This is the lower half of a pressure gauge's housing, and it carries everything inside; 3,000 are needed a year. From the centre of the seam (X along the ports, Z up), the upper half closes at Z 0, 69.9 mm long and 73.5 wide over its end rims and 65.1 × 67.4 inside, and must be located both ways; 6.35 mm tubes leave both ends on the X axis, and a 38 mm sensor lies round it from X 0 to 30. The sensor hangs on a flat plate that bears at X −1.5, from Z −4 to 7.5 and out to Y ±28.5, with M2.5 screws at Y ±25, Z 3.5; two posts at X −6.2, Y ±12.5 have 9.5 mm 4-40 studs, bases at Z −17.5 ±0.8 and 2.4 mm lock nuts, and pull up with 190 N each. A bracket bears at Z −31.45, with M4 screws at X ±7.5, Y 0 that reach 6 mm in.

At 3,000 a year this many lugs and seats in one piece suit a die casting in A380. Side walls are 1.6 mm, end walls 2.4 mm at the seam, and the end walls' inner faces have 2° of draft.

The plate sets the tubes' direction, so it bears on two pillars cast with 0.3 mm of stock and milled at X −1.5. They rise 7.5 mm above the seam, which brings the M2.5 holes into the open.

The posts' lugs end at Z −20.7: base, less 0.8 mm of travel, less the nut. Their threads are 7.6 mm deep and stay blind. The studs engage at least 5.5 mm, and 190 N over about 24 mm² of thread is 8 MPa.

A pad level with the rims takes the bracket. Inner bosses make the metal there 7 mm thick, enough for the M4 screws.

Lips 2 mm high along both sides locate the upper half with 0.1 to 0.2 mm of play. The end notches are 6.7 mm across, 0.175 mm clear of the tubes.

CAD program (FreeCAD, mm):

```python
"""Lower shell."""

import math

import FreeCAD as App
import Part
from FreeCAD import Vector

LENGTH, HEIGHT = 69.9, 62.9
CORNER_Y, FLAT_Y, CORNER_R = 37.6, 21.7, 7  # the hexagon over the rims
RIM_W, RIM_H, RIM_CHAMFER, RIM_BLEND = 5.5, 1.45, 2.3, 1.2
WALL, END_WALL, INNER_R = 1.6, 2.4, 1
DRAFT, CORE_DRAFT = 1, 2
ROOF = HEIGHT / 2 - RIM_H
CEILING = ROOF - WALL
WAIST, ROOM = LENGTH - 2 * RIM_W, LENGTH - 2 * END_WALL
NOTCH_D = 6.7
LEDGE_Y, LIP_T, LIP_H, LIP_PLAY, ROOT_R = 31.6, 1.45, 2, 0.1, 0.5
PLUG_X = -6.2
PLUG_H = 6.2
JACK_PITCH = 25
JACK_D = 2.845
JACKS = [(0, side * JACK_PITCH / 2) for side in (-1, 1)]
BRACKET_SCREWS = [(-7.5, 0), (7.5, 0)]
PAD_L, PAD_W, PAD_R, BOSS_D, BOSS_H = 26, 34, 3, 8, 4
OVER_TUBES = 120.7
LID_X = 0  # the sensor's end face, against the plate
SHEET_T = 1.5
M25 = 2.5
BOARD_T = 1.6
TRIP_Z = CEILING - PLUG_H - BOARD_T
WEB_X = LID_X - SHEET_T
WING_Y = 28.5
WING_Z = -4
MOUNT_Y = 25
MOUNT_Z = 3.5
PILLAR_Y, PILLAR_Z, PILLAR_T, PILLAR_STOCK, PILLAR_PLAY = 22, 7.5, 4, 0.3, 1
FACE_Y, FACE_Z, FACE_MILL = WING_Y + 0.4, WING_Z - 0.8, 4
POST_L = 38.1
POST_TRAVEL = 0.8
NUT_H = 2.4
LUG_D = 6
LUG_DEPTH = 7.6
LUG_Z = TRIP_Z - POST_L - POST_TRAVEL - NUT_H
POSTS = [(PLUG_X, y) for _, y in JACKS]
MOUNT_SCREWS = [(side * MOUNT_Y, MOUNT_Z) for side in (-1, 1)]
X, Y, Z = Vector(1, 0, 0), Vector(0, 1, 0), Vector(0, 0, 1)


def rounded(centres, radius, axis):
    """A wire round equal corner arcs, given counterclockwise about the axis."""
    arcs = []
    for i, centre in enumerate(centres):
        before = (centre - centres[i - 1]).normalize()
        after = (centres[(i + 1) % len(centres)] - centre).normalize()
        arcs.append((
            centre + before.cross(axis) * radius,
            centre + (before - after).normalize() * radius,
            centre + after.cross(axis) * radius,
        ))
    edges = []
    for i, (start, middle, end) in enumerate(arcs):
        edges.append(Part.Arc(start, middle, end).toShape())
        edges.append(Part.LineSegment(end, arcs[(i + 1) % len(arcs)][0]).toShape())
    return Part.Wire(edges)


def drafted_block(corner, length, width, radius, height, draft):
    """A block with round corners that spreads from its first face, downwards if the height is negative."""
    centres = [
        corner + Vector(x, y, 0)
        for x, y in (
            (radius, radius),
            (length - radius, radius),
            (length - radius, width - radius),
            (radius, width - radius),
        )
    ]
    spread = abs(height) * math.tan(math.radians(draft))
    first = rounded(centres, radius, Z)
    last = rounded([c + Vector(0, 0, height) for c in centres], radius + spread, Z)
    return Part.makeLoft([first, last], True, True)


def prism(inset, length, lean):
    """The upper half of the hexagon, inset from the rims, between ends that lean in."""
    top = length / 2 - HEIGHT * math.tan(math.radians(lean))
    slope = (CORNER_Y - FLAT_Y) / (HEIGHT / 2)
    arc_z = HEIGHT / 2 - CORNER_R
    side_y = CORNER_Y - CORNER_R * math.sqrt(1 + slope ** 2)
    arc_y = side_y - arc_z * slope
    centres = [
        Vector(-LENGTH, y, z)
        for y, z in (
            (side_y, 0), (arc_y, arc_z), (-arc_y, arc_z),
            (-side_y, 0), (-arc_y, -arc_z), (arc_y, -arc_z),
        )
    ]
    hexagon = Part.Face(rounded(centres, CORNER_R - inset, X)).extrude(X * (2 * LENGTH))
    outline = [(-length / 2, 0), (length / 2, 0), (top, HEIGHT), (-top, HEIGHT), (-length / 2, 0)]
    ends = Part.makePolygon([Vector(x, -2 * CORNER_Y, z) for x, z in outline])
    return hexagon.common(Part.Face(ends).extrude(Y * (4 * CORNER_Y)))


def end_edges(part):
    """The edges round both ends of a prism, but for the seam."""
    ends = sorted(part.Faces, key=lambda face: face.CenterOfMass.x)
    return [edge for face in (ends[0], ends[-1]) for edge in face.Edges if edge.CenterOfMass.z > 0.1]


def half_body():
    """The outside of a shell: a waist between two chamfered rims."""
    body = prism(0, LENGTH, DRAFT)
    body = body.makeChamfer(RIM_CHAMFER, end_edges(body))
    body = body.makeFillet(
        RIM_BLEND,
        [edge for edge in body.Edges if edge.CenterOfMass.z > 0.1 and edge.BoundBox.XLength < 1],
    )
    body = body.cut(prism(-1, WAIST, -DRAFT))
    return body.fuse(prism(RIM_H, WAIST + RIM_W, 0)).removeSplitter()


def half_room(play=0):
    room = prism(RIM_H + WALL + play, ROOM - 2 * play, CORE_DRAFT)
    return room.makeFillet(INNER_R, end_edges(room))


def lower_body():
    """The outside of the lower shell, with a pad for the bracket."""
    body = half_body().rotated(Vector(0, 0, 0), X, 180)
    pad = drafted_block(Vector(-PAD_L / 2, -PAD_W / 2, -HEIGHT / 2), PAD_L, PAD_W, PAD_R, RIM_H, 10)
    body = body.fuse(pad).removeSplitter()
    for x, y in BRACKET_SCREWS:  # cored for the drill
        body = body.cut(Part.makeCone(1.6, 1.3, 5.5, Vector(x, y, -HEIGHT / 2)))
    return body


def pillars():
    """With stock on the faces for the mount."""
    near, far = [
        drafted_block(
            Vector(WEB_X - PILLAR_T, y, PILLAR_Z),
            PILLAR_T + PILLAR_STOCK, CORNER_Y, INNER_R, -HEIGHT, CORE_DRAFT,
        )
        for y in (-PILLAR_Y - CORNER_Y, PILLAR_Y)
    ]
    return near.fuse(far)


def lower_casting():
    room = half_room().rotated(Vector(0, 0, 0), X, 180)
    # leaves a ledge along each side
    low_y = LEDGE_Y - HEIGHT * math.tan(math.radians(CORE_DRAFT))
    outline = [(-LEDGE_Y, 0), (LEDGE_Y, 0), (low_y, -HEIGHT), (-low_y, -HEIGHT), (-LEDGE_Y, 0)]
    between = Part.makePolygon([Vector(-LENGTH, y, z) for y, z in outline])
    room = room.common(Part.Face(between).extrude(X * (2 * LENGTH)))

    spread = CEILING * math.tan(math.radians(CORE_DRAFT))
    for x, y in POSTS:
        room = room.cut(Part.makeCone(LUG_D / 2, LUG_D / 2 + spread, CEILING, Vector(x, y, LUG_Z), -Z))
    for x, y in BRACKET_SCREWS:
        room = room.cut(
            Part.makeCone(BOSS_D / 2, BOSS_D / 2 + spread, CEILING, Vector(x, y, BOSS_H - CEILING), -Z)
        )
    roots = [
        edge for edge in room.Edges
        if isinstance(edge.Curve, Part.Circle) and abs(edge.CenterOfMass.z + CEILING) < 0.01
    ]
    room = room.makeFillet(ROOT_R, roots)

    room = room.cut(pillars())
    roots = [
        edge for edge in room.Edges
        if abs(edge.CenterOfMass.x - WEB_X) < 2 * PILLAR_T
        and abs(edge.CenterOfMass.y) > PILLAR_Y - 2
        and edge.CenterOfMass.z < -0.1
        and edge.Length < 20  # the pillars' upright edges are longer
    ]
    room = room.makeFillet(ROOT_R, roots)

    # they locate the upper shell, across and along
    lean, foot = LIP_H * math.tan(math.radians(CORE_DRAFT)), LEDGE_Y + LIP_T
    outline = [
        (LEDGE_Y, 0), (LEDGE_Y, -1), (foot + 1, -1), (foot + 1, 0), (foot, 0),
        (foot - lean, LIP_H), (LEDGE_Y + lean, LIP_H), (LEDGE_Y, 0),
    ]
    section = Part.makePolygon([Vector(-LENGTH, y, z) for y, z in outline])
    lip = Part.Face(section).extrude(X * (2 * LENGTH))
    lip = lip.makeFillet(
        ROOT_R,
        [
            edge for edge in lip.Edges
            if abs(edge.CenterOfMass.y - foot) < 0.01 and abs(edge.CenterOfMass.z) < 0.01
        ],
    )
    lips = lip.fuse(lip.mirror(Vector(0, 0, 0), Y)).common(half_room(LIP_PLAY))

    shell = lower_body().cut(room)
    shell = shell.cut(Part.makeCylinder(NOTCH_D / 2, OVER_TUBES, Vector(-OVER_TUBES / 2, 0, 0), X))
    shell = shell.fuse(pillars().common(half_room(PILLAR_PLAY))).removeSplitter()
    return shell.fuse(lips).removeSplitter()


shell = lower_casting()
mill_x = WEB_X + FACE_MILL / 2
slot = rounded([Vector(mill_x, -FACE_Y, FACE_Z), Vector(mill_x, FACE_Y, FACE_Z)], FACE_MILL / 2, Z)
shell = shell.cut(Part.Face(slot).extrude(Z * HEIGHT))
for y, z in MOUNT_SCREWS:
    shell = shell.cut(Part.makeCylinder(M25 / 2, 2 * PILLAR_T, Vector(0, y, z), -X))
for x, y in POSTS:
    shell = shell.cut(Part.makeCylinder(JACK_D / 2, LUG_DEPTH, Vector(x, y, LUG_Z), -Z))
for x, y in BRACKET_SCREWS:
    shell = shell.cut(Part.makeCylinder(2, HEIGHT, Vector(x, y, -HEIGHT)))

result = shell.removeSplitter()
Part.show(result)
```
